This wheel takes table tennis balls one at a time from a sump and pushes them up a column.

- Balls: 40 to 40.6 mm, 2.7 g each, seven stacked above the wheel.
- Track: its outer wall is an arc of 59.5 mm radius about the wheel's axis. The balls roll along it.
- Strippers on both sides lift the balls off; they leave a slot 14 mm wide in the track's middle for the wheel.
- Hub: a shank with 0.6° of draft a side, 11.58 mm across at the flange, 11.33 at the wheel's other face and 11 at its free end. It has five keys with the same draft, 2.2 mm wide and reaching to 8.5 mm radius at their narrow end, over 12 mm of length. A 23 mm flange closes one end. The wheel must hold on it without fasteners.
- Speed 18 rpm; at least 80 balls a minute.
- The wheel will sometimes come down on top of a ball. It must neither crush it nor jam.
- 5,000 a year.

The number of paddles follows from ball and track. A ball on the track has its centre at 59.5 - 20 = 39.5 mm radius. With five paddles the paddle's middle is 39.5 x sin 36° = 23.2 mm away; less half its thickness, about 21 remain for a ball of up to 20.3 mm radius. Six paddles would leave 19.8 even with no thickness. Five at 18 rpm give 90 balls a minute when every pocket fills.

A hard paddle landing on a ball would crush it, so the wheel is moulded in TPU of 95 Shore A. The paddles taper from 6.1 mm where they leave the wheel's 23 mm core to 3 at the rounded tip. A tip should yield about 2 mm per newton (estimate, to be tested), bending back until the ball rolls free.

Tips reach 50 mm radius, past the balls' centres. The wheel is 12 mm wide, 1 mm clear of each stripper. The round part of its keyed bore is 0.15 mm tight a side. At 0.04 mm the grip on the hub could vanish: that is 0.08 mm in diameter, and a moulded TPU bore of this size varies by about 0.1 mm either way. Of the 0.3 mm in diameter that it has, 0.2 remains at worst, less the hub's own tolerance.

CAD program (FreeCAD, mm):

```python
"""Star wheel. Soft paddles, 95 Shore A: a tip gives 2 mm for each newton, so one that lands on a ball bends back and lets it roll free."""

import math
import FreeCAD as App
import Part
from FreeCAD import Vector

RIB_DRAFT = 0.6
STAR_TIP = 50
PADDLES = 5
PADDLE_HALF = 6
STAR_HUB, STAR_RING, STAR_KEY, PADDLE_ROOT, PADDLE_END = 11, 23, 8.5, 6.6, 3
CHEEK = 22


def tan(angle):
    return math.tan(math.radians(angle))


def lean(height, draft=RIB_DRAFT):
    """How far a drafted face moves over that height."""
    return height * tan(draft)


def oblong(u0, u1, v0, v1, radius=0):
    return [(u0, v0, radius), (u1, v0, radius), (u1, v1, radius), (u0, v1, radius)]


def outline(corners, z, inset=0):
    """A wire at height z through counterclockwise corners (x, y, radius), with all edges moved inward by inset."""
    points = [Vector(x, y, z) for x, y, _ in corners]
    ends, arcs = [], []
    for k, (_, _, radius) in enumerate(corners):
        a = (points[k] - points[k - 1]).normalize()
        b = (points[(k + 1) % len(points)] - points[k]).normalize()
        point = points[k] + Vector(-a.y - b.y, a.x + b.x, 0) * (inset / (1 + a.dot(b)))
        if radius:
            radius -= inset
            half = a.getAngle(b) / 2
            first = point - a * (radius * math.tan(half))
            last = point + b * (radius * math.tan(half))
            middle = point + (b - a).normalize() * (radius / math.cos(half) - radius)
            arcs.append(Part.Arc(first, middle, last).toShape())
            ends.append((first, last))
        else:
            arcs.append(None)
            ends.append((point, point))
    edges = []
    for k, arc in enumerate(arcs):
        if arc:
            edges.append(arc)
        edges.append(Part.LineSegment(ends[k][1], ends[(k + 1) % len(ends)][0]).toShape())
    return Part.Wire(edges)


def prism(corners, start, end, inset=0):
    """A drafted prism along z that narrows toward the end."""
    return Part.makeLoft([outline(corners, start, inset), outline(corners, end, inset + lean(end - start))], True, True)


def rib(corners, root, tip):
    """A drafted rib or pocket, given by its outline at the tip."""
    return prism(corners, root, tip, -lean(tip - root))


def peg(root, tip, d):
    """A round boss or cored hole, d across at the tip."""
    length = tip - root
    return Part.makeCone(d / 2 + lean(length), d / 2, length, Vector(0, 0, root))


def around(shape):
    """Copies of a shape, one for each paddle."""
    return [shape.rotated(Vector(0, 0, 0), Vector(0, 0, 1), k * 360 / PADDLES) for k in range(PADDLES)]


def star_core(play=0):
    """The hub's shank with its keys, one under each paddle."""
    shank = peg(-PADDLE_HALF, CHEEK - 0.4, STAR_HUB + 2 * play)
    key_radius = 1 - lean(2 * PADDLE_HALF)  # 1 mm at the root
    key = rib(oblong(4, STAR_KEY, -1.1, 1.1, key_radius), -PADDLE_HALF, PADDLE_HALF)
    return shank.multiFuse(around(key)).removeSplitter()


root, end = PADDLE_ROOT / 2, PADDLE_END / 2
ring = peg(-PADDLE_HALF, PADDLE_HALF, STAR_RING)
paddle = prism(
    [(STAR_HUB / 2, -root, 0), (STAR_TIP, -end, end - 0.1), (STAR_TIP, end, end - 0.1), (STAR_HUB / 2, root, 0)],
    -PADDLE_HALF,
    PADDLE_HALF,
)
star = ring.multiFuse(around(paddle)).removeSplitter()
star = star.cut(star_core(-0.15)).removeSplitter()  # tight enough to grip the hub when the bore is moulded wide

result = star
Part.show(result)
```
